We need a cover for the encoder at the rear of a servo motor, which also carries the feedback connector. Heights count from the seat face on the motor's rear shield.

The shield offers a round pilot, 65.93 mm across and 5.5 mm high, with a 1.5 mm O-ring in it, and three M3 threads on an 83 mm circle at 60°, 180° and 305°. Encoder and leads fill a space 61 mm across and 35 mm high, and 39 mm high within 28 mm of the axis. Toward 0° they leave room for the connector's back: there the encoder ends 28.3 mm from the axis. The connector faces 0°: its flange is 38.1 mm square, with four M3 screws 29.4 mm apart, and its back is 27 mm across and reaches 9 mm inward. It seals on a 1 mm rubber gasket that should end up 0.8 mm thick, and its shell must be earthed through the cap.

The cap may rise 65 mm and must stay inside the motor's 100 mm square. IP65, air at 40 °C, 20,000 a year.

A thin cup with a side opening can be cast in one shot, so I take A380 and a die with one side core. The wall is about 2.5 mm, and 2 mm at the bored mouth, with 1° of draft outside. The mouth is bored to 66 mm for 5.8 mm, to fit the pilot and press the O-ring; the seat face is cut in the same chucking.

Toward 0° the round cup grows into a flat-faced box, 41 mm wide and 38 mm from the axis, which carries the whole connector flange. The box is solid behind its face, and nearly 10 mm thick at its corners. The cored screw holes reach the middle of these, but pores may remain there, so the first castings are to be cut open at the corners. The side core forms a 29 mm port, so the connector's 27 mm back passes. Round each screw a land stands 0.8 mm proud: it sets the gasket's squeeze, and left bare of paint it joins the shell to the cap. The seat face must stay bare too, to pass the earth on to the shield.

Three ears, 3 mm thick, take the M3 screws outside the O-ring. The roof is a shallow dome, 44.5 mm above the seat at its middle. There are 23 narrow ribs round the rest of the wall.

The part in CadQuery (millimetres):

```python
"""Encoder cap."""

import math
import cadquery as cq

STOCK = 0.5  # left on cast faces that are machined
DRAFT_OUT = 1.5
DRAFT_IN = 3
LEAD_IN = 0.5
PITCH = {3: 0.5, 4: 0.7, 5: 0.8, 6: 1}
CLEARANCE = {3: 3.4, 4: 4.5, 5: 5.5}
FRAME = 100
CAP_PILOT_D = 66
CAP_PILOT_L = 5.5
LUG_ANGLES = (60, 180, 305)
CAP_L = 41.5
CAP_D = 70
CAP_WALL = 2.5
CAP_DRAFT = 1
CAP_CROWN = 3
CAP_RIBS, CAP_RIB_H, CAP_RIB_ROOT, CAP_RIB_TIP = 28, 1.5, 2.8, 1.2
CAP_SCREW_PCD, CAP_EAR_W, CAP_EAR_T = 83, 8, 3
CAP_BOX_W, CAP_BOX_X = 41, 38  # seat of the feedback socket
SOCKET_HOLES = 29.4
SOCKET_PORT_D = 29
GASKET_SET = 0.8
LAND_D = 6


def tan(angle):
    return math.tan(math.radians(angle))


def polar(radius, angle):
    return radius * math.cos(math.radians(angle)), radius * math.sin(math.radians(angle))


def on_circle(diameter, angles):
    return [polar(diameter / 2, angle) for angle in angles]


def corners(length, width):
    return [(i * length / 2, j * width / 2) for i, j in ((1, 1), (-1, 1), (-1, -1), (1, -1))]


def half_section(*points):
    """A closed (radius, z) outline, to be revolved about z."""
    return cq.Workplane("XZ").polyline(points).close()


def drill_depth(size, depth):
    return depth + 2 * PITCH[size]


def tapped_hole(size, depth):
    """A blind metric thread from z = 0 down, with its tap drill's run-out."""
    drill, end = (size - PITCH[size]) / 2, drill_depth(size, depth)
    return half_section(
        (0, 0), (size / 2, 0), (size / 2, -depth), (drill, -depth), (drill, -end), (0, -end - drill / tan(70))
    ).revolve(360, (0, 0, 0), (0, 1, 0))


def spokes(z, inner, outer, width, angles, height):
    """Radial bars with round ends, from centre to centre."""
    bars = cq.Workplane("XY")
    for angle in angles:
        x, y = polar((inner + outer) / 2, angle)
        bars = bars.union(
            cq.Workplane("XY", origin=(x, y, z))
            .slot2D(outer - inner + width, width, angle)
            .extrude(height, taper=DRAFT_IN)
        )
    return bars


def lands(x, places):
    """Bare bosses round the screws, as high as the squeezed gasket."""
    return (
        cq.Workplane("YZ", origin=(x, 0, 0))
        .pushPoints(places)
        .circle(LAND_D / 2)
        .extrude(GASKET_SET, taper=DRAFT_IN)
    )


CAP_SCREWS = on_circle(CAP_SCREW_PCD, LUG_ANGLES)
SOCKET_SCREWS = corners(SOCKET_HOLES, SOCKET_HOLES)
CAP_SOCKET_HOLES = [(CAP_BOX_X + GASKET_SET, y, CAP_L / 2 + z) for y, z in SOCKET_SCREWS]
SOCKET_THREAD_L, CAP_BORE_L = 5.5, CAP_PILOT_L + 0.3


def cap_rib():
    """One rib: a blunt ridge that narrows toward the cap's end."""
    sections = []
    for z, root in ((-STOCK, CAP_RIB_ROOT), (CAP_L, CAP_RIB_ROOT - 0.8)):
        foot = CAP_D / 2 - z * tan(CAP_DRAFT)
        tip = CAP_RIB_TIP - (CAP_RIB_ROOT - root) / 2
        points = [(foot - 1, -root / 2), (foot - 0.1, -root / 2), (foot + CAP_RIB_H, -tip / 2), (foot + CAP_RIB_H, tip / 2),
                  (foot - 0.1, root / 2), (foot - 1, root / 2)]
        sections.append(cq.Wire.makePolygon([cq.Vector(x, y, z) for x, y in points], close=True))
    return cq.Workplane(obj=cq.Solid.makeLoft(sections, True))


def dome_arc(radius, z):
    """Arc of a shallow dome, level at the axis, from its top out to (radius, z)."""
    dome_r = (radius**2 + CAP_CROWN**2) / (2 * CAP_CROWN)
    half = math.asin(radius / dome_r) / 2
    top = z + CAP_CROWN
    middle = (dome_r * math.sin(half), top - dome_r * (1 - math.cos(half)))
    return cq.Workplane("XZ").moveTo(0, top).threePointArc(middle, (radius, z))


def crown(radius, z):
    """The shallow dome that closes the cap."""
    return dome_arc(radius, z).lineTo(0, z).close().revolve(360, (0, 0, 0), (0, 1, 0))


def cap_room():
    mouth, roof = CAP_PILOT_D / 2 - STOCK, CAP_L - CAP_WALL
    return (
        dome_arc(mouth - roof * tan(DRAFT_OUT), roof)
        .lineTo(mouth, -STOCK)
        .lineTo(0, -STOCK)
        .close()
        .revolve(360, (0, 0, 0), (0, 1, 0))
        .edges(cq.selectors.NearestToPointSelector((0, 0, roof)))
        .fillet(1.5)
    )


def socket_port():
    """The opening behind the feedback socket and the leads of its four screw holes, which a side core forms."""
    port = (
        cq.Workplane("YZ", origin=(CAP_BOX_X, 0, CAP_L / 2))
        .circle(SOCKET_PORT_D / 2)
        .extrude(-14, taper=DRAFT_IN)
    )
    leads = (
        cq.Workplane("YZ", origin=(CAP_BOX_X + GASKET_SET, 0, 0))
        .pushPoints([hole[1:] for hole in CAP_SOCKET_HOLES])
        .circle((3 - PITCH[3]) / 2)
        .extrude(-SOCKET_THREAD_L, taper=DRAFT_IN)
    )
    return port.union(leads)


def encoder_cap_casting():
    height = CAP_L + STOCK
    box = (
        cq.Workplane("XY", origin=((CAP_BOX_X + 2) / 2, 0, -STOCK))
        .rect(CAP_BOX_X + 2, CAP_BOX_W)
        .extrude(height, taper=CAP_DRAFT)
        .cut(cq.Workplane("YZ", origin=(CAP_BOX_X, 0, 0)).rect(2 * FRAME, 2 * FRAME).extrude(FRAME))
    )
    casting = (
        cq.Workplane("XY", origin=(0, 0, -STOCK))
        .circle(CAP_D / 2)
        .extrude(height, taper=CAP_DRAFT)
        .union(box)
        .union(lands(CAP_BOX_X, [hole[1:] for hole in CAP_SOCKET_HOLES]))
        .union(crown(CAP_D / 2 - 2, CAP_L))
        .union(spokes(-STOCK, CAP_PILOT_D / 2, CAP_SCREW_PCD / 2, CAP_EAR_W, LUG_ANGLES, CAP_EAR_T + STOCK))
    )
    rib = cap_rib()
    for k in range(3, CAP_RIBS - 2):
        casting = casting.union(rib.rotate((0, 0, 0), (0, 0, 1), 360 * k / CAP_RIBS))
    return casting.cut(cap_room()).cut(socket_port())


bore = CAP_PILOT_D / 2
cap = encoder_cap_casting()
# seat face and pilot bore
cap = cap.cut(
    half_section(
        (0, -1), (FRAME / 2, -1), (FRAME / 2, 0), (bore + LEAD_IN, 0), (bore, 2 * LEAD_IN), (bore, CAP_BORE_L), (0, CAP_BORE_L)
    ).revolve(360, (0, 0, 0), (0, 1, 0))
)
cap = cap.cut(
    cq.Workplane("XY", origin=(0, 0, -1)).pushPoints(CAP_SCREWS).circle(CLEARANCE[3] / 2).extrude(CAP_L)
)
socket_thread = tapped_hole(3, SOCKET_THREAD_L).rotate((0, 0, 0), (0, 1, 0), 90)
for hole in CAP_SOCKET_HOLES:
    cap = cap.cut(socket_thread.translate(hole))

result = cap
```
